The folded fork of a swivelling wheel is only 4 mm thick where its stem passes through. Please design the reinforcement for that spot, on the underside, between the legs.

Datum: the stem's axis and the top of the fork's crown.

- The crown is S355. Its underside, at 4 mm down, is flat for 33.7 mm across the legs and 50 mm the other way.
- Its 14.2 mm hole centres the stem.
- The stem has an M14 thread that reaches 30 mm down. A locknut, 21 mm across flats and 17 high, tightens against your part.
- A flange of 28 mm bears on the crown from above.

At a threshold the stem puts about 104 N m of bending into the crown. The underside sees water and grit. Each robot has four forks, so 80 a year.

The stem's bending has to spread from a small nut into thin sheet. A flat doubler welded under the crown does that; it is laser-cut from S355, like the fork.

At 6 mm it brings the thickness round the stem from 4 to 10 mm. With the edges welded so that both act together, this makes the crown about 16 times stiffer in bending, by the cube of the thickness. Crown, plate and nut add up to 27 mm, so 3 mm of thread still stand out. A plate over 9 mm would leave the nut short of thread.

The size is 33 x 44 mm. The width just fills the flat between the bends, and the length leaves 3 mm of crown at each end for a weld.

The hole is 15 mm, wider than the crown's. The plate may shift a little in welding, and the crown's hole alone still centres the stem.

The model, in FreeCAD:

```python
"""Crown plate. z = 0 is its underside, where the nut bears, 10 mm below the top of the fork's crown; x runs across the legs."""

import FreeCAD as App
import Part
from FreeCAD import Vector

CROWN_PLATE = (33, 44, 6)
CROWN_HOLE = 15

w, length, t = CROWN_PLATE

plate = Part.makeBox(w, length, t, Vector(-w / 2, -length / 2, 0))
corners = [e for e in plate.Edges if abs(e.BoundBox.ZLength - t) < 0.01]
plate = plate.makeFillet(2, corners)

result = plate.cut(Part.makeCylinder(CROWN_HOLE / 2, t + 2, Vector(0, 0, -1)))
Part.show(result)
```
